This member spans the top of a frame from front to rear and holds one side of a hanging vacuum pump. Take the midpoint between its two fixing points as datum, x right, y rear, z up from the frame's top face. It rests on that face, held by M6 screws at (0, ±228); the frame ends at y = ±265.

Two pump brackets pull on it from below with 150 N each, through M6 bolts that enter from underneath at (10, -120) and (10, -40). The pump's 152.4 mm flange is centred at (-77, -80), with its underside at z = 19.8. Its M8 nuts, 13 across flats on a 130.3 circle, and a socket on them must pass from below. Stud ends reach down to z = 11.5. Indoors, 20 a year.

A flat bar of 6061-T6, 50.8 x 12.7 and 514 long, fits under the flange with 7.1 mm to spare. The nuts decide its outline. I mill a 152 mm round scallop right through, concentric with the flange. A nut's corners reach a radius of about 73, so nut and socket pass inside 76.

That leaves a waist 26.4 wide at y = -80. The front end carries about 203 N, the moment there is some 24,000 N mm, and the stress about 34 MPa, so the alloy has plenty in hand.

The bracket holes are tapped M6 right through, as the bolts come from below and nothing then stands up towards the flange. The end screws are countersunk flush. Two plain 9 mm holes lie at y = 28 and 61.

The part in CadQuery (millimetres):

```python
"""Left support bar."""

import cadquery as cq

LEFT = 0
BAR_W, BAR_T, BAR_L, BAR_X, BAR_SCREW_Y = 50.8, 12.7, 514, 69, 228
BAR_SPARE_HOLES, BAR_HOLE, BAR_SCREW_HOLE, BAR_COUNTERSINK = (28, 61), 9, 6.6, 13.44
SCALLOP_D = 152
STACK_X, STACK_Y = 146, -80
HANGER_X = 87
HANGERS_Y = (-40, 40)


def bar_places(side):
    """Places of the end screws, the plain holes and the tapped bracket holes, and the scallop's centre."""
    way = (-1, 1)[side]
    threads = [(way * (STACK_X - HANGER_X - BAR_X), STACK_Y + y) for y in HANGERS_Y]
    return [(0, s * BAR_SCREW_Y) for s in (-1, 1)], [(0, y) for y in BAR_SPARE_HOLES], threads, (way * (STACK_X - BAR_X), STACK_Y)


side = LEFT

screws, plain, threads, axis = bar_places(side)
result = (
    cq.Workplane("XY")
    .box(BAR_W, BAR_L, BAR_T, centered=(True, True, False))
    .copyWorkplane(cq.Workplane("XY", origin=(0, 0, BAR_T)))
    .pushPoints(screws)
    .cskHole(BAR_SCREW_HOLE, BAR_COUNTERSINK, 90)
    .pushPoints(plain)
    .hole(BAR_HOLE)
    .pushPoints(threads)
    .hole(6)
    .pushPoints([axis])
    .circle(SCALLOP_D / 2)
    .cutThruAll()
)
```
